An electronics shelf in a tracked robot's hull rests at its rear on two rubber mounts, and this part holds them up. It spans between the hull's steel side walls, which are 418 mm apart. The mounts stand 112 mm each side of the centreline, on one level face. Each is 20 mm in diameter and has an M6 stud 10 mm long pointing down, which takes a locking nut 7 mm high and 10 mm across flats from below. The load is about 20 N in all, and five times that when the robot drops off a bump. The inside of the hull can be damp. Forty a year.

At 40 a year, a length of light steel angle does this with two saw cuts and two holes. It is S235, 25 × 25 × 2 mm and 418 mm long, welded to both walls and powder-coated with the hull.

The 6.6 mm holes lie 14 mm from the angle's corner. A 20 mm mount then sits wholly on the flange, and the nut keeps about 6 mm to the hanging leg for a socket.

Thickness follows from the stud: 2 mm of steel and a 7 mm nut leave 1 mm of thread showing, while 3 mm would leave none.

Strength is ample. In a jolt each mount brings 50 N, 97 mm from a wall. That makes 4.9 N m, or 15 MPa in the angle.

The model, in FreeCAD:

```python
"""Bearer. Angle across the hull under the electronics shelf.

Drawn upside down: the mounts stand on the face at z = 0, and the hanging leg points to +z.
"""

import FreeCAD as App
import Part
from FreeCAD import Vector

HULL_W = 424
HULL_T = 3
HULL_IN = HULL_W / 2 - HULL_T
BEARER_T = 2
MOUNT_Y = 112
CLEAR = {3: 3.4, 4: 4.5, 5: 5.5, 6: 6.6, 8: 9, 10: 11, 12: 13.5}

corners = [(0, 0), (25, 0), (25, BEARER_T), (BEARER_T, BEARER_T), (BEARER_T, 25), (0, 25), (0, 0)]
profile = Part.Face(Part.makePolygon([Vector(x, -HULL_IN, z) for x, z in corners]))
bearer = profile.extrude(Vector(0, 2 * HULL_IN, 0))

holes = [
    Part.makeCylinder(CLEAR[6] / 2, BEARER_T + 2, Vector(14, y, -1))
    for y in (-MOUNT_Y, MOUNT_Y)
]
bearer = bearer.cut(holes)

result = bearer
Part.show(result)
```
